Two equal fingers form a robot's gripper and swing on one 8 mm pin in a fork 20.3 mm wide. From that pin, x toward the tip and y away from the other finger, a pair of links with 12.2 mm between them holds each finger by a 4 mm pin at (80, 53). Steel straps 3 mm thick lie on both flanks, with M4 screws at (54, 21.5) and (97, 40). Each finger turns 29 degrees from shut to open. The tips must then stand at least 130 mm apart, and shut they must hold pipes and round objects. The drive presses up to 350 N across a tip. Used outdoors; 120 a year.

Sharing one pin in one fork means the fingers must lap like scissors. Each is 20 mm thick but halved to 9.95 mm round the pin, so two copies of one part fit together when one is turned over.

At 29 degrees, 130 mm between the tips needs at least 134 mm of finger. I make it 153 mm, which gives 148 mm. The inner side arches away and leaves a hollow about 66 mm high between shut fingers, with seven grooves across it for hold. A 2 mm deep notch in each tip takes pipes.

The lug for the links is 12 mm thick, to stand between them. Beside it the finger is about 16 mm deep, and 350 N × 73 mm / 853 mm³ gives 30 MPa, low for 6061.

It is milled from plate in two set-ups, with the pivots reamed, then anodised. It also has further M4 holes.

The part in FreeCAD (millimetres):

```python
"""Finger. Both fingers are alike: halved at the pin, they lap like scissors."""

import math
import FreeCAD as App
import Part
from FreeCAD import Vector

LINK_LUG = 12
LINK_PIN = 4
FINGER_PIN = 8
FINGER_W = 20
FINGER_LAP = 22
FINGER_L = 153
KNUCKLE = (80, 53)
FINGER_BACK, FINGER_FACE, SERRATIONS = [(24, 21), (102, 50)], [(52, 10), (102, 34)], 7
STRAP_PINS = [(54, 21.5), (97, 40)]
FINGER_HOLE = FINGER_PIN + 0.05
LINK_HOLE = LINK_PIN + 0.05
LAP_PLAY = 0.05
FINGER_BOSS = 14
FINGER_HOLES = [(38, 15), (111, 35), (128, 20)]
FINGER_SCREW = (119.5, 27.5)
NOTCH_D, NOTCH_DEEP, NOTCH_AT = 9, 2, FINGER_L - 5.5  # in each tip, for pipes and wires


def polar(radius, angle, centre=(0, 0)):
    return (centre[0] + radius * math.cos(math.radians(angle)), centre[1] + radius * math.sin(math.radians(angle)))


def outline(*corners, around=None):
    """A closed outline; a corner's third number rounds it. With around, an arc through that point closes it."""
    points = [Vector(c[0], c[1], 0) for c in corners]
    edges, first, last = [], None, None
    for i, corner in enumerate(corners):
        p = start = end = points[i]
        arc = None
        if len(corner) > 2:
            r = corner[2]
            a = (points[i - 1] - p).normalize()
            b = (points[(i + 1) % len(points)] - p).normalize()
            half = a.getAngle(b) / 2
            start = p + a * (r / math.tan(half))
            end = p + b * (r / math.tan(half))
            middle = p + (a + b).normalize() * (r / math.sin(half) - r)
            arc = Part.Arc(start, middle, end).toShape()
        if last is None:
            first = start
        else:
            edges.append(Part.LineSegment(last, start).toShape())
        if arc:
            edges.append(arc)
        last = end
    if around:
        edges.append(Part.Arc(last, Vector(around[0], around[1], 0), first).toShape())
    else:
        edges.append(Part.LineSegment(last, first).toShape())
    return Part.Face(Part.Wire(edges))


def plate(face, thickness):
    """The face made solid, half the thickness each way."""
    return face.translated(Vector(0, 0, -thickness / 2)).extrude(Vector(0, 0, thickness))


def through(d, points):
    return [Part.makeCylinder(d / 2, 400, Vector(p[0], p[1], -200)) for p in points]


FINGER_TIP, SCALLOP_R, SCALLOP_DEEP = [(FINGER_L, 10, 2), (FINGER_L, 0, 1), (FINGER_L - 11, 0, 3)], 3.2, 1
NOTCH = (NOTCH_AT, NOTCH_DEEP - NOTCH_D / 2)


def scallops():
    """Centres of the grooves across the gripping face."""
    start, end = [Vector(p[0], p[1], 0) for p in FINGER_FACE]
    along = end - start
    out = Vector(along.y, -along.x, 0).normalize()
    return [start + along * ((k + 1) / (SERRATIONS + 1)) + out * (SCALLOP_R - SCALLOP_DEEP) for k in range(SERRATIONS)]


def finger_outline():
    """x runs from the finger's pin to its tip."""
    b = FINGER_BOSS
    # The side that aims at -45 degrees on the boss meets its rim a little earlier
    heel = polar(b, -45)
    slope = math.degrees(math.atan2(0.5 - heel[1], FINGER_LAP - 4 - heel[0]))
    rim = polar(b, 2 * slope - 135)
    return outline(polar(b, 105), (*FINGER_BACK[0], 20), (*FINGER_BACK[1], 10), *FINGER_TIP, (*FINGER_FACE[1], 5), (*FINGER_FACE[0], 8), (FINGER_LAP + 12, 0.5, 8), (FINGER_LAP - 4, 0.5, 4.5), rim, around=(-b, 0))


def lug_plate():
    """The middle layer of the finger, with the lug for the link."""
    x, y = KNUCKLE
    lug = outline((x - 11, y - 18), (x + 11, y - 12), (x + 5, y + 6, 5), (x - 5, y + 6, 5))
    layer = plate(finger_outline(), LINK_LUG).fuse(plate(lug, LINK_LUG)).removeSplitter()
    roots = [Vector(x - 10, y - 15, 0), Vector(x + 10, y - 8, 0)]
    edges = [min(layer.Edges, key=lambda e: e.CenterOfMass.distanceToPoint(root)) for root in roots]
    return layer.makeFillet(4.5, edges)


finger = plate(finger_outline(), FINGER_W).fuse(lug_plate()).removeSplitter()
finger = finger.cut(Part.makeCylinder(FINGER_LAP, FINGER_W, Vector(0, 0, -LAP_PLAY)))
finger = finger.cut([
    *through(2 * SCALLOP_R, scallops()),
    *through(NOTCH_D, [NOTCH]),
    *through(FINGER_HOLE, [(0, 0)]),
    *through(LINK_HOLE, [KNUCKLE]),
    *through(4, [*STRAP_PINS, *FINGER_HOLES, FINGER_SCREW]),
])

result = finger.removeSplitter()
Part.show(result)
```
